This part closes the belly of a four-wheel robot, keeps dirt off the wiring and takes the knocks when the robot strands on an obstacle.

Interfaces, from the centre of the opening:
- Opening 199.4 × 249.4 mm between walls.
- Flat ledges at all four walls. The side ledges reach 24 mm in and run from y −78 to +78; the end ledges reach 6.5 mm in, and 18.5 mm at a round-ended lug in the middle, 17 mm wide, which carries the screw's thread.
- M4 threads in the ledges at (±87.7, ±66) and (0, ±114.7); the end ledges are welded in, so allow for some error in position.
- Above the ledge plane: gearboxes 1.0 mm clear near the corners, leads 4 mm clear in the middle.

Loads and use:
- 100 N upward in the middle without touching the leads.
- Removed for every service, with a hex key.
- Ground clearance matters: no more than 3 mm below the ledge plane, screw heads aside.
- 120 needed a year.

A flat plate is enough, because the ledges support it on all four sides. I cut it by laser from 1.9 mm 5052-H32 aluminium, with no bends.

The free span between the side ledges is about 151 mm. Treated as a simply supported plate, it rises about 0.8 mm under 100 N in the middle, against 4 mm to the leads. A 1.2 mm sheet would rise four times as far, about 3 mm. The gearboxes lie beyond the ends of the side ledges and are only 1.0 mm away, so that spot has to be tested.

The outline is 198.2 × 248.2 mm with 3 mm corners, which leaves 0.6 mm to each wall. The six holes are 5.5 mm for M4 screws, so they absorb the welded ledges' errors. There are no vents, since dirt would come in from the floor.

The model, in CadQuery:

```python
"""Bottom cover. z = 0 is its underside; its top, at z = 1.9, lies against the ledges. 100 N on the belly lifts it by under 1 in the middle, where the leads are 4 clear, and by 0.2 under the motors."""

import cadquery as cq

WIDTH = 204
LENGTH = 254
SHEET = 2.28  # 0.090 inch
WALL_X, WALL_Y = WIDTH / 2 - SHEET, LENGTH / 2 - SHEET  # inner faces
COVER_T, COVER_GAP, COVER_R, COVER_HOLE = 1.9, 0.6, 3, 5.5
LUG_Y = 10
RIVET_X = 12
RIVET_Y = 66
CORNERS = [(1, -1), (-1, -1), (-1, 1), (1, 1)]  # front left, front right, rear right, rear left


def side_nuts():
    return [(sx * (WALL_X - RIVET_X), sy * RIVET_Y) for sx, sy in CORNERS]


def cover_screws():
    return [*side_nuts(), *((0, sy * (WALL_Y - LUG_Y)) for sy in (-1, 1))]


cover = (
    cq.Workplane("XY")
    .rect(2 * (WALL_X - COVER_GAP), 2 * (WALL_Y - COVER_GAP))
    .extrude(COVER_T)
    .edges("|Z")
    .fillet(COVER_R)
    .faces(">Z")
    .workplane(origin=(0, 0, COVER_T))
    .pushPoints(cover_screws())
    .hole(COVER_HOLE)
)

result = cover
```
